Design the output member of a 10:1 planetary gearbox. It takes torque from three planets to the customer's hub. Stations run rearward from the gearbox's mounting face.

- Customer: shaft 16 j6 from -37 to -8.5, key 5 x 5 x 18, M5 centre thread.
- Bearings, both 20 mm bore: 1.5 to 16.5 and 35.5 to 47.5.
- A seal collar, M18 x 1, screws on from the front against the first bearing.
- Planets: 24.5 across, 10.6 long with washers, centred at 25.9, on a 15 mm radius. Each turns on an 8.02 mm pin held at both ends.
- A 7.5 mm sun enters from behind, as far as 20.7.
- The member slides into a ring of 52.7 mm from behind.
- Behind the ring, from 31.8 to 35.5, the input housing's spigot surrounds it with a bore of 48 mm.
- Loads: 40 N m; 1,500 N radial at -22.5; 760 N axial.
- Yearly need: 3,000.

Torque, bending and planet position all meet here, so shaft and planet cage are one piece of heat-treated 420 stainless steel. A joint between them would have to carry the full 40 N m.

It is turned from bar. Three windows, 28.6 mm wide and 10.8 long, let the planets in from the side with 0.2 mm of end play. Posts about 6 mm deep stay between them and tie the two walls together. The 8 mm pin holes are reamed through both walls in one pass, so the pins lie parallel to the axis and press in by 0.02 mm.

The cage is 47 mm across and clears the ring by 2.85 mm a side, but the spigot's bore by only 0.5 mm, so it cannot grow. A 10 mm bore from the rear admits the sun.

The thread ends in a relief 16.5 mm across, the weakest section in bending: 1,500 x 24.3 / 441 mm³ = 83 MPa. Both bearing journals are ground.

The part in build123d (millimetres):

```python
"""Carrier shaft."""

from math import cos, dist, radians, sin, tan
from build123d import *

PRESS = 0.02
K5 = 0.01
LEAD, EDGE = 0.5, 0.3  # lead-in chamfer, broken edge
PITCH = {2: 0.4, 2.5: 0.45, 3: 0.5, 4: 0.7, 5: 0.8, 8: 1.25}
TAP_DRILL = {2: 1.6, 2.5: 2.05, 3: 2.5, 4: 3.3, 5: 4.2, 8: 6.8}
DRILL_POINT = 140
FRONT_BEARING, CAGE_BEARING = (20, 52, 15), (20, 42, 12)
MODULE = 0.5
SUN_TEETH, PLANET_TEETH, PLANETS = 12, 48, 3
ORBIT = MODULE * (SUN_TEETH + PLANET_TEETH) / 2
FACE_WIDTH = 10
PLANET_PLAY = 0.2
WASHER_T = 1.2
WASHER_SEAT = 0.9
MESH_AT = 20.5
MESH_END = MESH_AT + FACE_WIDTH + 2 * (WASHER_T - WASHER_SEAT) + PLANET_PLAY
MESH_MIDDLE = (MESH_AT + MESH_END) / 2
CAGE_AT, CAGE_END = 17, 35
PIN_D, PIN_L = 8, CAGE_END - CAGE_AT
BODY_END = 35.5
FRONT_BEARING_AT = 1.5
SHAFT_D, SHAFT_TIP, SHAFT_SHOULDER = 16, -37, -8.5
KEY_W = 5
KEYWAY_L = 25
KEYWAY_AT = -22.5
KEYWAY_DEPTH = 3
KEYWAY_W = KEY_W - PRESS  # N9
END_SCREW, END_THREAD, END_CONE = 5, 12.5, 8.1
COLLAR_THREAD = 18
CAGE_D, CAGE_BEARING_AT, CARRIER_END = 47, BODY_END, 46
WINDOW_W, WINDOW_R = 28.6, 3.2
SHOULDER_D, SUN_PASSAGE = 26, 10
JOURNAL_AT, FRONT_BEARING_END = FRONT_BEARING_AT + EDGE, FRONT_BEARING_AT + FRONT_BEARING[2]
CARRIER_OUTSIDE = [(SHAFT_D, SHAFT_TIP, LEAD), (SHAFT_D, SHAFT_SHOULDER), (COLLAR_THREAD, SHAFT_SHOULDER, 0.6), (COLLAR_THREAD, JOURNAL_AT),
                   (FRONT_BEARING[0] + K5, JOURNAL_AT, LEAD), (FRONT_BEARING[0] + K5, FRONT_BEARING_END), (SHOULDER_D, FRONT_BEARING_END),
                   (SHOULDER_D, CAGE_AT), (CAGE_D, CAGE_AT, LEAD), (CAGE_D, CAGE_END, LEAD), (SHOULDER_D, CAGE_END),
                   (SHOULDER_D, CAGE_BEARING_AT), (CAGE_BEARING[0] + K5, CAGE_BEARING_AT), (CAGE_BEARING[0] + K5, CARRIER_END, LEAD)]
CARRIER_INSIDE = [(SUN_PASSAGE, MESH_AT - 1), (SUN_PASSAGE, CARRIER_END, LEAD)]
CAGE_WAIST = (CAGE_D - 1.6, MESH_AT + 0.6, MESH_END - 0.6, 1)  # its round ends lead the planets into their windows
THREAD_RELIEF = (16.5, JOURNAL_AT - 2, 2)


def polar(radius, angle):
    return radius * cos(radians(angle)), radius * sin(radians(angle))


def circle_of(radius, count, start=0):
    return [polar(radius, start + 360 * k / count) for k in range(count)]


def on_face(z, points):
    return Locations(*[(x, y, z) for x, y in points])


def corners(profile):
    """The (radius, z) points of a closed turned profile, with its chamfers drawn out."""
    plain, points = [(p[0] / 2, p[1]) for p in profile], []
    for k, (r, z) in enumerate(plain):
        if len(profile[k]) == 2:
            points.append((r, z))
            continue
        for other in plain[k - 1], plain[(k + 1) % len(plain)]:
            share = profile[k][2] / dist(other, (r, z))
            points.append((r + (other[0] - r) * share, z + (other[1] - z) * share))
    return points


def section(outside, inside=None):
    """Half of a turned piece's section, from its outer and inner profiles, both listed from front to rear."""
    inside = inside or [(0, outside[0][1]), (0, outside[-1][1])]
    return Plane.XZ * Face(Wire.make_polygon(corners(outside + inside[::-1])))


def open_profile(profile, way):
    """The (radius, z) points of an outer (way = -1) or inner (way = 1) profile, with the chamfers at its ends."""
    return corners([(profile[0][0] + 4 * way, profile[0][1]), *profile, (profile[-1][0] + 4 * way, profile[-1][1])])[1:-1]


def bore(inside):
    """Half of the section of the room that an inner profile leaves."""
    points = open_profile(inside, 1)
    return Plane.XZ * Face(Wire.make_polygon([(0, points[0][1]), *points, (0, points[-1][1])]))


def groove(bottom, z, width, depth=1):
    """The section of a groove: outward from its bottom, or inward with a negative depth."""
    return section([(bottom + 2 * depth, z), (bottom + 2 * depth, z + width)], [(bottom, z), (bottom, z + width)])


def waist(bottom, start, end, radius):
    """The section of a groove with round ends."""
    with BuildSketch(mode=Mode.PRIVATE) as outline:
        with Locations((bottom / 2 + radius, (start + end) / 2)):
            SlotCenterToCenter(end - start, 2 * radius, rotation=90)
    return Plane.XZ * outline.sketch


def drilled(d, depth, length=0, major=0):
    """The section of a blind hole from z = 0 downward, with its drill point; the first length of it at a thread's major diameter."""
    mouth = [(major, 0), (major, -length), (d, -length)] if major else [(d, 0)]
    return section([(0, 0), *mouth, (d, -depth)], [(0, -depth - d / 2 / tan(radians(DRILL_POINT / 2)))])


def drill_depth(size, thread):
    return thread + 2 * PITCH[size]


def blind_hole(d, depth, length=0, major=0):
    with BuildPart(mode=Mode.PRIVATE) as hole:
        revolve(drilled(d, depth, length, major), Axis.Z)
    return hole.part


FROM_FRONT = (180, 0, 0)  # turns a hole to enter a face that looks forward
PLANET_PINS = circle_of(ORBIT, PLANETS)


def keyway_outline(floor, middle, length, width):
    with BuildSketch(Plane.YZ.offset(floor), mode=Mode.PRIVATE) as outline:
        with Locations((0, middle)):
            SlotOverall(length, width, rotation=90)
    return outline.sketch


def planet_window():
    with BuildSketch(Plane.YZ, mode=Mode.PRIVATE) as outline:
        with Locations((0, MESH_MIDDLE)):
            RectangleRounded(WINDOW_W, MESH_END - MESH_AT, WINDOW_R)
    return outline.sketch


end_drill, end_depth = TAP_DRILL[END_SCREW], drill_depth(END_SCREW, END_THREAD)
with BuildPart() as carrier:
    revolve(section(CARRIER_OUTSIDE), Axis.Z)
    revolve(bore(CARRIER_INSIDE), Axis.Z, mode=Mode.SUBTRACT)
    revolve(groove(*THREAD_RELIEF), Axis.Z, mode=Mode.SUBTRACT)
    revolve(waist(*CAGE_WAIST), Axis.Z, mode=Mode.SUBTRACT)
    with Locations(Location((0, 0, SHAFT_TIP), FROM_FRONT)):
        add(blind_hole(end_drill, end_depth, END_THREAD, END_SCREW), mode=Mode.SUBTRACT)
        CounterSinkHole(end_drill / 2, END_CONE / 2, END_THREAD, 60)
    extrude(keyway_outline(SHAFT_D / 2 - KEYWAY_DEPTH, KEYWAY_AT, KEYWAY_L, KEYWAY_W), KEY_W, mode=Mode.SUBTRACT)
    for k in range(PLANETS):
        extrude(Rot(0, 0, 360 * k / PLANETS) * planet_window(), CAGE_D, mode=Mode.SUBTRACT)
    with on_face(CAGE_END, PLANET_PINS):
        Hole(PIN_D / 2, PIN_L + 1)

result = carrier.part
```
